Please design the blade for a drone's clockwise rotors, seen from above. Two blades make a propeller. Datum: the blade's pivot, whose axis is parallel to the rotor's and 20 mm from it.

The root turns on a 5.9 mm steel bush, between a hub and a strap 6.5 mm apart. A 0.5 mm washer lies on each side of it. The upper one is a wave spring, 0.85 mm high when free and pressed to 0.5 mm here, so it takes up small differences in the root's thickness. The blade swings by hand for stowing, and spin straightens it in flight. Hub and strap are 16 mm wide.

In hover a propeller lifts 21 N at 2,200 rpm; at most it lifts 57 N at about 3,600 rpm. Neighbouring rotors stand as little as 668 mm apart, so the tip must stay within 314 mm of the pivot. Long hover time matters most. Rain, −15 to 40 °C. We use 800 a year and need them all alike, for balance.

Hover time wants span, so the tip reaches 304 mm from the pivot. That gives a 648 mm propeller and at least 20 mm between neighbours.

Twist and changing thickness make this a moulding, and one tool also keeps the blades alike. PA6 with 30% glass is stiff enough to try and cheap to replace. Its bending at full thrust still has to be tested.

The chord is widest, 55 mm, a quarter of the way out, and narrows to 7 mm at the tip. From there the pitch falls from about 17° to 9°, as the air meets the blade faster. Edges are left about 1 mm blunt, so the mould fills.

The root is solid, 5.5 mm thick and 17 mm across a 6 mm eye. A blade weighs about 42 g with its centre about 140 mm from the rotor axis, so at 3,600 rpm it pulls about 840 N. Over 60 mm² beside the eye that is 14 MPa. A small flat behind the eye takes the gate.

The part in CadQuery (millimetres):

```python
"""CW propeller blade."""

import math
import cadquery as cq

BLADE_ROOT = 5.5
BLADE_ROOT_R = 8.5
BLADE_BUSH = 6
BLADE = [  # from the pivot: leading edge y, trailing edge y, their heights, thickness, thickness of the edges
    (11, 7.6, -7.6, 0, 0, 5.3, 4.4), (24, 10.2, -15.6, 2.2, -3.4, 5.2, 2.6), (69, 18.5, -32.6, 5.4, -9.9, 4.1, 1.2), (78, 19, -33.4, 5.6, -10.2, 4, 1.2),
    (155, 16.9, -30.5, 3.9, -8.3, 3.3, 1), (245, 10.8, -20.5, -0.8, -6.6, 2.3, 0.9), (261, 9.7, -18.3, -1.9, -6.7, 2, 0.9), (304, 1, -6, -5.6, -6.7, 1.1, 0.9),
]  # blunt edges


def blade_line(row, face):
    """Points across the blade from leading to trailing edge: its back (face 1), its mean line (0) or its underside (-1)."""
    x, lead, trail, lead_z, trail_z, thick, edge = row
    camber = 0.035 * (lead - trail) * min((x - BLADE[0][0]) / 40, 1)
    fullness = ((0, 0), (0.06, 0.5), (0.17, 0.86), (0.33, 1), (0.55, 0.84), (0.78, 0.47), (1, 0))
    return [cq.Vector(x, lead + t * (trail - lead), lead_z + t * (trail_z - lead_z) + 4 * camber * t * (1 - t) + face * (edge + f * (thick - edge)) / 2) for t, f in fullness]


def aerofoil(row):
    back, under = blade_line(row, 1), blade_line(row, -1)
    return cq.Wire.assembleEdges([
        cq.Edge.makeSpline(back),
        cq.Edge.makeLine(back[-1], under[-1]),
        cq.Edge.makeSpline(under[::-1]),
        cq.Edge.makeLine(under[0], back[0]),
    ])


def make_ccw_blade():
    blade = cq.Workplane(obj=cq.Solid.makeLoft([aerofoil(row) for row in BLADE]))

    length, half_width, corner = 12, 16.4 / 2, 1.5
    flat_x = 0.2 - BLADE_ROOT_R  # a flat for the gate
    flat_y = math.sqrt(BLADE_ROOT_R**2 - flat_x**2)
    side_x = math.sqrt(BLADE_ROOT_R**2 - half_width**2)  # where the round meets the straight sides
    root = (
        cq.Workplane("XY")
        .moveTo(flat_x, -flat_y)
        .threePointArc((0, -BLADE_ROOT_R), (side_x, -half_width))
        .lineTo(length - corner, -half_width)
        .tangentArcPoint((length, corner - half_width), relative=False)
        .lineTo(length, half_width - corner)
        .tangentArcPoint((length - corner, half_width), relative=False)
        .lineTo(side_x, half_width)
        .threePointArc((0, BLADE_ROOT_R), (flat_x, flat_y))
        .close()
        .extrude(BLADE_ROOT / 2, both=True, taper=1.5)
    )
    bush = cq.Workplane("XY").circle(BLADE_BUSH / 2).extrude(BLADE_ROOT, both=True)
    return blade.union(root).cut(bush)


result = make_ccw_blade().mirror("XZ")
```
